Design the small shelf at a quadcopter's tail that holds two battery leads and two aerial sleeves. Its datum is the axis of a 2.2 mm thread-forming screw with a 4.2 x 1.8 mm head, at the level of the seat; y points to the tail. The seat is the top of a 5 mm thick wall centred on y 0, between ears 41.4 mm apart. The deck's underside is 3.5 mm above the seat and ends at y 7. M3 screws pass through deck, shelf and wall at (±16.5, 0). The leads, 3.4 mm thick, rise at x -19.25 and -13.75, y 11, with a cable tie round them below the shelf. Unplugging pulls them upward with 50 N. The soft sleeves have 4.6 mm spigots, 3.4 mm long, at (±7, 3.5). It lives outdoors, and 2,000 are made a year.

The pull on the plug sizes this part. The deck's edge may give, so I count on the hold at the screws alone: 50 N at y 11 bends the shelf with 550 N mm at y 0. Half the tongue, 14 mm wide net of the screw holes and 3.5 mm thick, then sees 19 MPa, which acetal carries. It is routed from sheet in one set-up.

The tongue is 3.5 mm thick and fills the space between wall and deck. It is 39 mm wide between the ears and widens to 46 mm behind them, with 0.1 mm of play, so its shoulders stop it moving forward. The head behind the deck is 6 mm thick, which guides the leads over a longer length. Its two 4 mm holes let the leads slide while the tie stops against the underside.

The centre screw's head is sunk 1.9 mm, so the deck lies flat over it. The sleeve holes are 4.5 mm, 0.1 mm under the spigots, so that the soft sleeves grip.

The part in CadQuery (millimetres):

```python
"""Lead guide. Its head stands just behind the deck's edge and carries the two battery leads.
Its tongue is screwed onto the tail panel, with its shoulders behind that panel's ears, and carries the aerial sleeves"""

import cadquery as cq

SIDES = (-1, 1)
M3_HOLE = 3.2
MOUTH = 0.3  # lead-in of a screw's hole or a small seat
TAPPING_CLEAR = 2.5
TAPPING_SINK = (4.5, 1.9)
PLATE_L = 206
PLATE_W = 68
END_Y = 96
TAIL_X = 16.5
PANEL_T = 5
CUTTER_R = 1.1  # corners of the outline, inside and outside
AERIAL_X, AERIAL_Y = 7, 99.5
SLEEVE_HOLE = 4.5
LEAD_PITCH = 5.5
GUIDE_Y, GUIDE_HEAD, GUIDE_H, GUIDE_HOLE = 107, (13, 7), 6, 4
TONGUE_W, TONGUE_T, TONGUE_NOSE, GUIDE_PLAY = 39, 3.5, 4, 0.1


def both(points):
    """The points and their twins across the centre line."""
    return sorted({(s * x, y) for x, y in points for s in SIDES})


GUIDE_STEP = GUIDE_Y - END_Y - GUIDE_HEAD[1] / 2
GUIDE_LEADS = [(-TAIL_X + s * LEAD_PITCH / 2, GUIDE_Y - END_Y) for s in SIDES]
GUIDE_SLEEVES = both([(AERIAL_X, AERIAL_Y - END_Y)])

half, wing, inner = TONGUE_W / 2, TAIL_X + GUIDE_HEAD[0] / 2, TAIL_X - GUIDE_HEAD[0] / 2
shoulder, edge, end = PANEL_T / 2 + GUIDE_PLAY, PLATE_L / 2 - END_Y, GUIDE_STEP + GUIDE_HEAD[1]
guide = (
    cq.Workplane("XY")
    .polyline([(half, -TONGUE_NOSE), (half, shoulder), (wing, shoulder), (wing, edge), (-inner, edge), (-inner, end),
               (-wing, end), (-wing, shoulder), (-half, shoulder), (-half, -TONGUE_NOSE)])
    .close()
    .extrude(GUIDE_H)
    .edges("|Z")
    .fillet(CUTTER_R)
    .cut(
        cq.Workplane("XY", origin=(0, -TONGUE_NOSE, TONGUE_T))
        .box(PLATE_W, GUIDE_STEP + TONGUE_NOSE, GUIDE_H, centered=(True, False, False))
    )
    .copyWorkplane(cq.Workplane("XY", origin=(0, 0, TONGUE_T)))
    .pushPoints([(0, 0)])
    .cboreHole(TAPPING_CLEAR, TAPPING_SINK[0], TAPPING_SINK[1])
    .pushPoints(both([(TAIL_X, 0)]))
    .cskHole(M3_HOLE, M3_HOLE + 2 * MOUTH, 90)
    .pushPoints(GUIDE_SLEEVES)
    .hole(SLEEVE_HOLE)
    .copyWorkplane(cq.Workplane("XY", origin=(0, 0, GUIDE_H)))
    .pushPoints(GUIDE_LEADS)
    .hole(GUIDE_HOLE)
)

result = guide
```
